The middle block of a double-bellows acid pump joins the suction and delivery pipes to both bellows through two check valves a side. Measured from its mid-plane, each bellows lies against it at 20 mm with a ring-shaped tongue, 4.1 wide and 3.8 tall on a 148 mm circle. The bellows' bore is 112 and its closed end comes in to 73. Skirts of 176 bore surround the block.

Each valve case is 43.8 long and 40 across, with a 34.1 nose, an M36 x 1.5 thread from 9.8 to 19.8 mm behind its tip and a shoulder at 22.8. Suction poppets close on the block with a 45° cone over an 18 mm opening. PFA pipes of 25 mm, permanently joined, leave upward 27 in front of the pump's axis and forward 21 below it. Clamping puts 15 kN through the rim outside 161 mm. Acid reaches 5 bar, or 4 bar from 40 to 100 °C; we need 600 a year.

The pipes are PFA and must never leak, so the block is PFA too and they weld to it. It is turned from one billet, then milled.

The disc is 174.5 mm across, which leaves 0.75 mm all round in the skirts to swell when hot. A 106 mm boss on each side clears the bellows' bore by 3 mm and gives the cases depth to screw into. Their pockets are 23 mm deep and leave 28 mm between opposite floors, room for the 20 mm cross passages with 4 mm of wall on each side. The suction poppets' 18 mm seats have a 1 mm bevel.

The ring grooves are 4.0 wide, so the tongues are 0.1 tight on their flanks. They are 4 deep, so a tongue never bottoms and the flat rim takes the clamp. Between a groove's floor and the pipe sockets 3.5 mm remains.

The model, in build123d:

```python
"""Head. z runs along the pump's axis from the mid-plane, and sizes named _X count along it; y is up and the front is toward -x."""

from build123d import *

HEAD_D, HEAD_X = 174.5, 20  # head and bellows flanges have the same room to swell in the skirts when hot
BOSS_D, BOSS_X = 106, 37  # carries the valve cases inside the bellows
TONGUE_R, GROOVE_W, GROOVE_DEPTH, GROOVE_EDGE = 74, 4, 4, 0.3  # the liquid seal, inside the clamped rim and the tube sockets
OUTLET_OFF, INLET_OFF = 27, 21  # in front of and below the axis
SOCKET_FLOOR = 73
PASSAGE_D = 20
TUBE_D = 25
VALVE_OFF = 21
SEAT_D = 18
SEAT_BEVEL = 1
CASE_NECK = 34
CASE_THREAD, CASE_PITCH, POCKET_DEPTH, POCKET_THREAD_L = 36, 1.5, 23, 16.5
NOSE_SEAT_L = 4
FLOOR_X = BOSS_X - POCKET_DEPTH
VALVES = [(-VALVE_OFF, VALVE_OFF), (VALVE_OFF, -VALVE_OFF)]  # discharge, suction


def turned(*points):
    """A body of revolution about z, from (diameter, z) corners."""
    with BuildPart() as body:
        with BuildSketch(Plane.XZ):
            Polygon(*[(d / 2, z) for d, z in points], align=None)
        revolve(axis=Axis.Z)
    return body.part


outer, inner, mouth = 2 * TONGUE_R + GROOVE_W, 2 * TONGUE_R - GROOVE_W, HEAD_X - GROOVE_EDGE
with BuildPart() as head:
    add(turned((0, 0), (HEAD_D, 0), (HEAD_D, HEAD_X - 0.5), (HEAD_D - 1, HEAD_X), (BOSS_D, HEAD_X), (BOSS_D, BOSS_X - 1), (BOSS_D - 2, BOSS_X), (0, BOSS_X)))
    add(turned((inner, HEAD_X - GROOVE_DEPTH), (outer, HEAD_X - GROOVE_DEPTH), (outer, mouth), (outer + 2 * GROOVE_EDGE, HEAD_X),
               (inner - 2 * GROOVE_EDGE, HEAD_X), (inner, mouth)), mode=Mode.SUBTRACT)
    core, thread_end, seat = CASE_THREAD - CASE_PITCH, BOSS_X - POCKET_THREAD_L, FLOOR_X + NOSE_SEAT_L
    pocket = turned((0, 0), (SEAT_D, 0), (SEAT_D, FLOOR_X - SEAT_BEVEL), (SEAT_D + 2 * SEAT_BEVEL, FLOOR_X), (CASE_NECK, FLOOR_X), (CASE_NECK, seat), (core, seat),
                    (core, thread_end), (CASE_THREAD, thread_end), (CASE_THREAD, BOSS_X), (0, BOSS_X))
    with Locations(*VALVES):
        add(pocket, mode=Mode.SUBTRACT)
    mirror(about=Plane.XY)
    for port, end in ((Plane((-OUTLET_OFF, 0, 0), z_dir=(0, 1, 0)), VALVE_OFF), (Plane((0, -INLET_OFF, 0), z_dir=(-1, 0, 0)), -VALVE_OFF)):
        add(port * turned((0, end), (PASSAGE_D, end), (PASSAGE_D, SOCKET_FLOOR), (TUBE_D, SOCKET_FLOOR), (TUBE_D, HEAD_D), (0, HEAD_D)), mode=Mode.SUBTRACT)

result = head.part
```
